A small gantry carries the parts loader of a bin stacker. Each of its two columns, a 76 mm square tube, needs a foot that can be unbolted from the base; 48 a year.

The column's axis is the datum, "outward" meaning away from the machine. Under the foot lies a steel cross bar 76 mm wide and 12.7 mm thick, centred on the column. It ends 74 mm outward. On the inner side a base channel, which rises above the bar, begins 43 mm from the axis.

The loader overhangs to one side and tilts the column across the bar's width with 15 N m. When it brakes it also pushes along the bar with up to 80 N, 430 mm up, shared between both columns. Screws are put in from above with the column in place.

There are only 5 mm between the column's inner face and the base channel, so no screw fits there. Both M8 screws go on the outer side, 57 mm from the axis and 44 mm apart, where a key reaches them past the tube.

The foot is a 9.53 mm S235 plate, laser-cut, welded to the column and painted with it. It runs from 42 mm inward, 1 mm clear of the channel, to the bar's end 74 mm outward. At 100 mm wide it leaves 12 mm beside the tube for the weld.

Tilting turns the foot about the bar's edge, 38 mm from the middle, so one screw holds 15,000 / (22 + 38) = 250 N. That force acts 19 mm from the tube's face. Half the plate's width, with 757 mm³, carries it at 6 MPa.

Braking outward is harder on the screws. Each column takes 40 N at 430 mm, or 17.2 N m, which turns the foot about the bar's end, only 17 mm past the screws: 17,200 / 17 = 1,012 N, or 506 N each. With the tilt, one screw holds 756 N; a tightened M8 screw of class 8.8 clamps with over 10 kN. The plate's full width, with 1,514 mm³, carries the braking at 11 MPa, so both loads together stay within 18 MPa, and S235 yields at 235 MPa. The thickness is there to keep a foot that is screwed on one side only from flexing.

CAD program (build123d, mm):

```python
"""Portal foot."""

from build123d import *

PL10 = 9.53
CLEAR = {3: 3.4, 4: 4.5, 5: 5.5, 6: 6.6, 8: 9, 10: 11, 12: 13.5}  # ISO 273 medium holes
BASE_Y = 245
PORTAL_Y = 288
PORTAL_BOLT = (22, 345)
ADD, CUT = Mode.ADD, Mode.SUBTRACT
X, Y, Z = Vector(1, 0, 0), Vector(0, 1, 0), Vector(0, 0, 1)
WAYS = {"x": X, "y": Y, "z": Z}


def across(axis, at):
    return Plane(WAYS[axis] * at, x_dir=Y if axis == "x" else X, z_dir=-Y if axis == "y" else WAYS[axis])


def about(half, middle=0):
    return (middle - half, middle + half)


def rect(us, vs, r=0):
    return [(us[0], vs[0], r), (us[1], vs[0], r), (us[1], vs[1], r), (us[0], vs[1], r)]


def grid(us, vs):
    return [(u, v) for u in us for v in vs]


def outline(plane, corners):
    """A sketch through corners (u, v) or (u, v, radius)."""
    with BuildSketch(plane) as sketch:
        Polygon(*[c[:2] for c in corners], align=None)
        for u, v, r in (c for c in corners if c[2:] and c[2]):
            fillet(sketch.vertices().sort_by_distance((u, v, 0))[0], r)
    return sketch.sketch


def prism(axis, span, corners, mode=ADD):
    extrude(outline(across(axis, min(span)), corners), abs(span[1] - span[0]), dir=WAYS[axis], mode=mode)


def rounds(axis, span, d, centres=((0, 0),), mode=ADD):
    with BuildSketch(across(axis, min(span))) as sketch:
        with Locations(*centres):
            Circle(d / 2)
    extrude(sketch.sketch, abs(span[1] - span[0]), dir=WAYS[axis], mode=mode)


def holes(axis, span, d, centres=((0, 0),)):
    rounds(axis, span, d, centres, CUT)


with BuildPart() as part:
    prism("z", (0, PL10), rect(about(50), (BASE_Y + 1 - PORTAL_Y, PORTAL_BOLT[1] + 17 - PORTAL_Y), 5))
    holes("z", (0, PL10), CLEAR[8], grid(about(PORTAL_BOLT[0]), [PORTAL_BOLT[1] - PORTAL_Y]))

result = part.part
```
